- Earth pole of a Type 2 charging socket: it grips the plug's 6 mm pin and joins it to a 6 mm² copper lead.
- 20,000 a year.
- Z runs back from the charger's front face, along the contact's axis.
- Earth must make before the live poles, whose sleeves start at Z 16.
- Socket: a 6.6 mm hole for the pin ends at Z 13. Behind it a 9.6 mm cavity runs back to an 11 mm bore, which starts at Z 41.1 and takes an O-ring of 8.5 × 1.5 mm.
- Retainer: closes that bore at Z 46, with a 6.8 mm hole for the lead's end. Its shroud reaches Z 59.
- The pin goes less than 22 mm into the contact.
- The plug must go in with under 100 N, shared by seven contacts, 14,600 times in ten years.
- Damp outdoor air, −25 to +50 °C. It carries fault current until a 40 A breaker trips.

Everything here is round about one axis, so the contact is turned from free-cutting brass, then slit and silver plated. Silver keeps the contact resistance low in damp air.

- **First to make:** the mouth lies at Z 13.5, 2.5 mm ahead of the live sleeves. The socket stops it after 0.5 mm when the plug is pulled out.
- **Grip:** two crossed slits, 22 mm long, leave four fingers. A 5.7 mm land at the mouth opens by 0.15 mm a finger on the 6 mm pin. Behind it the bore is relieved to 6.2 mm, so only 4 mm of length rubs. The 8.6 mm sleeve has 0.5 mm a side to open.
- **Section:** the slit, relieved part keeps 28 − 4 × 1.2 = 23 mm². At about 26% of copper's conductivity that equals the 6 mm² lead.
- **Collar:** 10.6 mm wide and 2.5 mm thick, it passes the plug's push to the retainer and backs the O-ring.
- **Tightness:** nearly 9 mm of solid metal parts the pin's bore from the lead's, so no water passes through.

CAD program (CadQuery, mm):

```python
"""Earth contact, drawn with its mouth at z = 0, which is Z 13.5 behind the charger's front face."""

import cadquery as cq

POWER_SIZES = dict(mouth=16, tube=13.8, pin=6, sleeve=8.6, collar=10.6, barrel=6.4, wire=3.6, slit=1, land=4, relief=22)
EARTH_SIZES = POWER_SIZES | dict(mouth=13.5)  # earth makes first, the pilots last
COLLAR_Z = 43.5
COLLAR_T = 2.5
TAIL_Z = 57
PINCH = 0.3
PIN_BORE = 24
SLIT_L = 22
WIRE_BORE = 8


def contact_outside(size):
    """(radius, z) from the mouth to the tail."""
    collar, length = COLLAR_Z - size["mouth"], TAIL_Z - size["mouth"]
    sleeve, rim, barrel = size["sleeve"] / 2, size["collar"] / 2, size["barrel"] / 2
    return [(sleeve - 0.3, 0), (sleeve, 0.3), (sleeve, collar), (rim, collar), (rim, collar + COLLAR_T), (barrel, collar + COLLAR_T), (barrel, length - 0.3), (barrel - 0.3, length)]


def contact_inside(size):
    """(radius, z) of the pin's bore: a land at the mouth grips the pin, and a relief behind it clears the pin to beyond its tip."""
    bore, free, land, relief = (size["pin"] - PINCH) / 2, size["pin"] / 2 + 0.1, size["land"], size["relief"]
    return [(bore + 0.3, 0), (bore, 0.3), (bore, land), (free, land + 1), (free, relief), (bore, relief + 1), (bore, PIN_BORE)]


size = EARTH_SIZES

inside, wire, length = contact_inside(size), size["wire"] / 2, TAIL_Z - size["mouth"]
profile = [
    *contact_outside(size),
    (wire, length),
    (wire, length - WIRE_BORE),
    (0, length - WIRE_BORE - 0.6 * wire),
    (0, PIN_BORE + 0.6 * inside[-1][0]),
    *inside[::-1],
]
sleeve = cq.Workplane("XZ").polyline(profile).close().revolve(360, (0, 0, 0), (0, 1, 0))

slit = cq.Workplane("XY").box(size["slit"], 20, SLIT_L, centered=(True, True, False))
sleeve = sleeve.cut(slit).cut(slit.rotate((0, 0, 0), (0, 0, 1), 90))

result = sleeve
```
